- The customer's neutral cables are bolted to this terminal, on top of an outdoor transformer's neutral bushing.
- Datum: the stem's axis and the cover's top face.
- The copper stem is threaded M30 x 2. A nut on it ends at 95 mm, and the stem itself at 131 mm.
- Cable lugs: four 14 mm holes in a 32 mm square, on an upright face parallel to the tank's long side. Lugs may go on either side.
- The terminal must face that way wherever the thread happens to start, and must not work loose.
- Current: 1,250 A continuous.
- Air to other live parts and to earth: at least 60 mm. The next terminal is 187.5 mm away and 90 mm wide.
- Rain, and air at -25 to +40 °C.
- 400 a year.

A plain threaded boss would stop wherever the thread ran tight. This one is slit: it screws onto the M30 x 2 stem, is turned to face the right way, and is then pinched by one M10 bolt through an ear behind. The boss is 34 mm high and sits between the nut and the stem's end.

The pad is 60 mm square and 22 mm thick, with four 14 mm holes at 32 mm. That leaves 7 mm of metal outside each hole. Its faces stand 2 mm proud of the neck, so they can be milled flat for the lugs on both sides.

The neck is 36 mm wide and about 17.5 mm thick, or 630 mm², so it carries 1,250 / 630 = 2.0 A/mm².

Boss, ear, neck and pad lie in different planes, so the part is cast in brass, with 1.5° of draft from a parting plane through its middle. Thread, slit, holes and pad faces are machined. Tin keeps the contact faces from tarnishing.

CAD program (build123d, mm):

```python
"""Neutral flag. Its origin is on the stem's axis at the boss's underside, 97 mm above the cover's top face."""

from collections import namedtuple
from build123d import *

RUN_OUT = 3
Bushing = namedtuple("Bushing", "stem pitch hole foot neck top cap_h nut_af nut_h boss boss_z boss_h root pad pad_t flag_top pad_hole pad_pitch pinch")
NEUTRAL = Bushing(stem=30, pitch=2, hole=56, foot=86, neck=62, top=64, cap_h=12, nut_af=46, nut_h=15, boss=44, boss_z=97, boss_h=34,
                  root=36, pad=60, pad_t=22, flag_top=205, pad_hole=14, pad_pitch=32, pinch=(17,))  # holes of DIN 43675 flag EP
EAR_W, EAR_L, FLAG_SLIT, PINCH_OUT, PINCH_SPOT, PINCH_SEAT = 30, 26, 3, 12, 22, 13
FLAG_DRAFT, FLAG_STOCK, PAD_STEP, PAD_R = 1.5, 3, 2, 6
CLEAR = {4: 4.5, 6: 6.6, 10: 11, 12: 13.5, 16: 17.5}
UP = (Align.CENTER, Align.CENTER, Align.MIN)
DOWN = (Align.CENTER, Align.CENTER, Align.MAX)


def outline(points, plane=Plane.XY):
    """A closed sketch through (u, v) points; a third number rounds that corner."""
    with BuildSketch(plane) as s:
        Polygon(*[p[:2] for p in points], align=None)
        for u, v, radius in (p for p in points if len(p) == 3):
            fillet(s.vertices().sort_by_distance((u, v, 0))[0], radius)
    return s.sketch


def pad_faces(b):
    """The y of the pad's front and back."""
    back = PAD_STEP - b.stem / 2 - 1
    return back - b.pad_t, back


def flag_casting(b):
    """A boss with an ear behind and a neck and pad in front, parted at x = 0, with stock under the boss and on the pad."""
    top, (front, back) = b.flag_top - b.boss_z, pad_faces(b)
    low, half, waist, root, ear = top - b.pad, b.pad / 2, b.pad / 3, b.root / 2, b.boss / 2 + EAR_L
    side = [(ear, -FLAG_STOCK), (ear, b.boss_h), (back - PAD_STEP, b.boss_h, 3), (back - PAD_STEP, low - 8), (back + FLAG_STOCK, low),
            (back + FLAG_STOCK, top + FLAG_STOCK), (front - FLAG_STOCK, top + FLAG_STOCK), (front - FLAG_STOCK, low),
            (front + PAD_STEP, low - 8), (front + PAD_STEP, -FLAG_STOCK)]
    flank = [(root, -2 * FLAG_STOCK), (root, b.boss_h, 10), (waist, (b.boss_h + low) / 2, 10), (waist, low - 0.5, 3), (half, low, 3), (half, top + 2 * FLAG_STOCK)]
    with BuildPart() as p:
        with BuildSketch(Plane.XY.offset(-2 * FLAG_STOCK)) as s:
            Circle(b.boss / 2)
            RectangleRounded(EAR_W, ear + 1, 3, align=(Align.CENTER, Align.MIN))
            fillet([v for v in s.vertices() if 0 < v.Y < b.boss / 2], 3)
        extrude(amount=b.boss_h + 3 * FLAG_STOCK)
        extrude(outline([*flank, *[(-x, *rest) for x, *rest in flank[::-1]]], Plane.XZ.offset(-back - 2 * FLAG_STOCK)), b.pad_t + 4 * FLAG_STOCK, dir=(0, -1, 0))
        extrude(outline(side, Plane.YZ), b.pad, both=True, taper=FLAG_DRAFT, mode=Mode.INTERSECT)
    return p.part


b = NEUTRAL

top, half, (front, back) = b.flag_top - b.boss_z, b.pad / 2, pad_faces(b)
casting = flag_casting(b)
with BuildPart() as p:
    add(casting)
    extrude(outline([(-half, 0), (half, 0), (half, top, PAD_R), (-half, top, PAD_R)], Plane.XZ), b.pad, both=True, mode=Mode.INTERSECT)
    with Locations([(0, y, top) for y in (front - FLAG_STOCK, back + FLAG_STOCK)]):
        Box(2 * b.pad, 2 * FLAG_STOCK, b.pad + 8, align=DOWN, mode=Mode.SUBTRACT)
    with BuildSketch(Plane.XZ.offset(-back)):
        with Locations((0, top - half)), GridLocations(b.pad_pitch, b.pad_pitch, 2, 2):
            Circle(b.pad_hole / 2)
    extrude(amount=b.pad_t, mode=Mode.SUBTRACT)
    Cylinder(b.stem / 2, b.boss_h + RUN_OUT, align=UP, mode=Mode.SUBTRACT)
    Box(FLAG_SLIT, b.boss / 2 + EAR_L, b.boss_h, align=(Align.CENTER, Align.MIN, Align.MIN), mode=Mode.SUBTRACT)
    for d, x, way in ((CLEAR[10], 0, -1), (10, 0, 1), (PINCH_SPOT, -PINCH_SEAT, -1)):
        with BuildSketch(Plane.YZ.offset(x)):
            with Locations([(b.boss / 2 + PINCH_OUT, z) for z in b.pinch]):
                Circle(d / 2)
        extrude(amount=way * EAR_W / 2, mode=Mode.SUBTRACT)

result = p.part
```
